A held object presses against the palm of a robot hand with up to 40 N and must not slip. This piece is the gripping surface there.

Datum: z up from the wrist's mounting face along the hand, x toward the thumb, palm facing −y.
- It lies on a hard, curved palm cover of glass-filled nylon (PA6-GF30), up to about 81 mm wide. At mid-palm the cover's face is at about y = −18.4 (z = 25), −16 (z = 55) and −5.8 (z = 93).
- The cover's side edge is at y = 5. At the top it ends in a bare rim along z = 99.4 − (x − 28)²/500.
- The wrist collar ends the palm below, 18 mm above the mounting face; the hand leans 8° from the collar's axis.
- The thumb passes through an opening, a smooth curve through (x, z): (9, 30.6), (17, 24.6), (26.2, 24.9), (31.8, 30.8), (35.8, 42), (37, 54), (33.5, 63), (25, 65), (12.3, 60.3), (6.7, 47). On the index side, beyond x = 26.2, the cover's own edge is cut back from this curve by up to about 5 mm. A rubber boot is buttoned round the edge up to x = 27; beyond that it is only glued to the skin. Its lip lies 4.5 mm wide on the skin.
- Indoor use; 1,000 a year.

The cover already gives the stiffness, so this piece only has to grip and follow the curve. I press it in silicone directly onto the cover, which is primed first, as silicone does not bond to bare nylon. Moulding it in place saves fitting a loose skin to a surface that curves both ways.

The skin is 1 mm thick. Ten round ribs cross the palm at 5.1 mm pitch. Each is 2 mm in diameter with its centre 0.3 mm under the surface, so it stands 0.7 mm proud and lets an object bed in. The ribs sink into the skin at both ends instead of stopping in a step that could catch and tear. Toward the wrist they get shorter and stay clear of the thumb's opening. A fine bead runs down the index side.

The upper edge follows the cover's rim and the lower edge ends at the collar. Round the opening the skin is cut to the given curve, so the boot's hem can grip skin and cover together up to x = 27. Beyond that the skin reaches up to about 5 mm past the cover's edge, so the mould needs a core behind it there, and the boot's lip is glued on.

The part in CadQuery (millimetres):

```python
"""Palm pad."""

import math
import cadquery as cq

LEAN = 8  # the hand leans toward its palm side
FAR = 150
COLLAR_H = 18
PARTING = 5
PALM_ROWS = [(13, -18.5, 19, -17, 22.8, 2, 2.1, 0), (19, -24.5, 25.2, -18.5, 24.8, 2.1, 2.3, 0), (25, -29, 30.8, -19.4, 26.3, 2.4, 2.6, 0),
             (32, -32.4, 35, -19.8, 27.5, 2.7, 2.9, 0), (42, -35.5, 38.5, -19.3, 28.6, 2.9, 3.2, 0), (55, -38.3, 40.2, -17.4, 29.2, 3, 3.3, 0.3),
             (72, -40.5, 40.9, -14, 29.3, 3.2, 3.3, 1.2), (93, -41.8, 41.1, -8.8, 28.8, 3.8, 3.3, 2), (106, -41.8, 41.1, -6.4, 28, 4.2, 3.3, 2.2),
             (118, -41.4, 40.8, -6, 26.8, 4.2, 3.3, 2.2), (130, -39.6, 39.6, -6, 24.8, 4.2, 3.3, 2.2)]
PAD_WALL = 1
PAD_TOP, RIB_TOP, RIB_PITCH, RIB_D, RIB_CROWN, RIB_BOW = 99.4, 96.3, 5.1, 2, 28, 500
RIB_ENDS = [41, 41, 28, 19.5, 15, 11, 6.5, 2.5, -2, -7]
SEAM_X, SEAM_Z, SEAM_D = 35.5, (68.5, 98.8), 0.9  # the fine bead down the pad's index side
THUMB_OPENING = [(9, 30.6), (17, 24.6), (26.2, 24.9), (31.8, 30.8), (35.8, 42), (37, 54), (33.5, 63), (25, 65), (12.3, 60.3), (6.7, 47)]


def slope(degrees):
    return math.tan(math.radians(degrees))


def blend(rows, knots, at):
    """The row at a place between the given ones, on curves that never overshoot them."""
    rates = [[(v - u) / (k1 - k0) for u, v in zip(a, b)] for a, b, k0, k1 in zip(rows, rows[1:], knots, knots[1:])]
    slopes = [rates[0], *([2 * p * q / (p + q) if p * q > 0 else 0 for p, q in zip(a, b)] for a, b in zip(rates, rates[1:])), rates[-1]]
    k = sum(at > knot for knot in knots[1:-1])
    h = knots[k + 1] - knots[k]
    t = (at - knots[k]) / h
    return [(1 + 2 * t) * (1 - t) ** 2 * a + t * (1 - t) ** 2 * h * p + t * t * (3 - 2 * t) * b + t * t * (t - 1) * h * q
            for a, b, p, q in zip(rows[k], rows[k + 1], slopes[k], slopes[k + 1])]


def oval(a, b, fullness, degrees):
    """A point of a superellipse."""
    c, s = math.cos(math.radians(degrees)), math.sin(math.radians(degrees))
    r = (abs(c) ** fullness + abs(s) ** fullness) ** (-1 / fullness)
    return a * r * c, b * r * s


def lofted(point, stations, count=24, seam=90):
    """A smooth solid through the closed sections point(station, degrees)."""
    rings = [[point(s, seam + 360 * k / count) for k in range(count)] for s in stations]
    return cq.Solid.makeLoft([
        cq.Wire.assembleEdges([cq.Edge.makeSpline(ring, periodic=True, parameters=list(range(count + 1)))])
        for ring in rings
    ])


def steps(low, high, count):
    return [low + (high - low) * k / count for k in range(count + 1)]


def palm_point(z, degrees, inset=0):
    knots = [row[0] for row in PALM_ROWS]
    row, above = blend(PALM_ROWS, knots, z), blend(PALM_ROWS, knots, z + 0.1)
    left, right, front, back = (row[i] + inset * math.hypot(1, (above[i] - row[i]) / 0.1) * (1 if i % 2 else -1) for i in range(1, 5))
    behind = math.sin(math.radians(degrees)) > 0
    x, y = oval((right - left) / 2, (back - front) / 2, row[6] if behind else row[5], degrees)
    depth = back - PARTING if behind else PARTING - front
    x, y = oval((right - left) / 2, depth, row[6] if behind else row[5], math.degrees(math.atan2(y / depth, 2 * x / (right - left))))
    return cq.Vector(x + (left + right) / 2, PARTING + y + (0 if behind else row[7] * math.exp(-((x - 3) / 18) ** 2)), z)


def palm(inset):
    """The palm's outer body, or what lies so far under its skin."""
    return lofted(lambda z, a: palm_point(z, a, inset), steps(PALM_ROWS[0][0], PALM_ROWS[-1][0], 20), 36, 80)


def rib_line(top, x):
    return top - (x - RIB_CROWN) ** 2 / RIB_BOW


PAD_EDGE = [(x, rib_line(PAD_TOP, x)) for x in steps(-46, 46, 4)]


def above_pad():
    """All that lies above the pad's top edge, falling toward the back by one degree."""
    way = cq.Vector(0, 1, slope(-1))
    outline = (
        cq.Workplane("XZ", origin=(way * -40).toTuple())
        .spline(PAD_EDGE)
        .lineTo(PAD_EDGE[-1][0], FAR)
        .lineTo(PAD_EDGE[0][0], FAR)
        .close()
    )
    return cq.Solid.extrudeLinear(outline.val(), [], way * 80)


def under_collar(height=COLLAR_H):
    """All below the collar's top, in the hand's frame."""
    return cq.Workplane("XY").box(FAR, FAR, 30).translate((0, 0, height - 15)).rotate((0, 0, 0), (1, 0, 0), -LEAN)


def before(y):
    """All that lies in front of a depth."""
    return cq.Workplane("XY").box(2 * FAR, FAR + y, 2 * FAR).translate((0, (y - FAR) / 2, 0))


def ring(radius, center, x_dir, normal):
    return cq.Workplane(cq.Plane(center, x_dir, normal)).circle(radius).val()


def pad_rib(top, end):
    """A round rib across the pad, which sinks into it at both ends."""
    def on_skin(degrees, inset):
        z = top
        for _ in range(4):
            z = rib_line(top, palm_point(z, degrees).x)
        return palm_point(z, degrees, inset)

    last = next(a for a in steps(190, 350, 640) if on_skin(a, 0).x >= end or a == 350)
    fine = steps(188, last, 200)
    run = [0]
    for a, b in zip(fine, fine[1:]):
        run.append(run[-1] + (on_skin(b, 0) - on_skin(a, 0)).Length)
    rings = []
    for s, size in [(0, 0.15), (1, 0.7), *[(s, 1) for s in steps(2.6, run[-1] - 2.6, round(run[-1] / 4))], (run[-1] - 1, 0.7), (run[-1], 0.15)]:
        a = blend([(a,) for a in fine], run, s)[0]
        way = (on_skin(a + 0.5, 0) - on_skin(a - 0.5, 0)).normalized()
        rings.append(ring(size * RIB_D / 2, on_skin(a, 0.3), cq.Vector(0, 0, 1).cross(way), way))
    return cq.Solid.makeLoft(rings)


def pad_seam():
    (low, high), rings = SEAM_Z, []
    for z, size in [(low, 0.15), *[(z, 1) for z in steps(low + 1, high - 1, 14)], (high, 0.15)]:
        degrees = min(steps(300, 350, 500), key=lambda a: abs(palm_point(z, a).x - SEAM_X))
        rings.append(ring(size * SEAM_D / 2, palm_point(z, degrees, 0.15), cq.Vector(-1, 1, 0), cq.Vector(0, 0, 1)))
    return cq.Solid.makeLoft(rings)


depth = PAD_WALL

ribs = cq.Workplane("XY").newObject([pad_rib(RIB_TOP - k * RIB_PITCH, end) for k, end in enumerate(RIB_ENDS)])
thumb_opening = cq.Workplane("XZ", origin=(0, 1, 0)).spline(THUMB_OPENING, periodic=True, makeWire=True).extrude(41)

pad = (
    cq.Workplane(obj=palm(0))
    .intersect(before(PARTING), clean=False)
    .cut(above_pad(), clean=False)
    .cut(under_collar())
    .union(ribs)
    .union(pad_seam())
    .cut(palm(depth))
    .cut(thumb_opening, clean=False)
)

result = pad
```
